- Gives thread to the bolts of a removable cover on the end of a jib beam.
- The beam is a tube 120 mm high and 80 mm wide with a 6 mm wall. One part sits on its top face, one on the floor inside; that floor is flat over 56 mm.
- Datum: the beam's end face, the seat under the part, and the beam's middle plane.
- Bolts: two M8 x 20 for each part, 13 mm either side of the middle plane and 10 mm above the seat. They pass through an 8 mm cover first.
- Load: if a trolley stop comes loose, the cover pulls on the lower pair of bolts with 2.3 kN in all.
- Dusty indoor air.
- 400 a year.

The beam's wall is end-on to the bolts and can't take them, so a solid block must. It is sawn from 50 x 20 mm S235 flat bar, 40 mm long, and welded flush with the beam's end.

At 50 mm wide it lies on the 56 mm flat inside the tube, clear of the rounded corners, so one part suits both places. The 20 mm height puts the bolts in the middle, with 6 mm of steel above and below each thread.

The bolts reach 12 mm into the block. The threads are 16 mm deep in 22 mm drillings, so a bolt clamps the cover before it runs out of thread. Each lower bolt carries about 1.2 kN, little for M8. The holes are tapped after welding, through a jig that matches the cover.

The model, in CadQuery:

```python
"""Tip lug. z = 0 is the beam's end face, and the block runs into the beam toward -z; x = 0 is the beam's middle plane; y points up from the block's mid-height, so the seat is at y = -10."""

import cadquery as cq

TIP_LUG_W = 50
TIP_LUG_H = 20
TIP_LUG_L = 40
TIP_BOLT_Y = 13
TIP_TAP = 16
TIP_DRILL = 22


def tapped(d, core, thread, depth):
    """A hole that ends in the drill's point."""
    return (
        cq.Workplane("XZ")
        .polyline(
            [
                (0, 0),
                (d / 2, 0),
                (d / 2, -thread),
                (core / 2, -thread),
                (core / 2, -depth),
                (0, -depth - 0.3 * core),
            ]
        )
        .close()
        .revolve(360, (0, 0), (0, 1))
    )


lug = cq.Workplane("XY").rect(TIP_LUG_W, TIP_LUG_H).extrude(-TIP_LUG_L)
for side in (-1, 1):
    lug = lug.cut(tapped(8, 6.8, TIP_TAP, TIP_DRILL).translate((side * TIP_BOLT_Y, 0, 0)))

result = lug
```
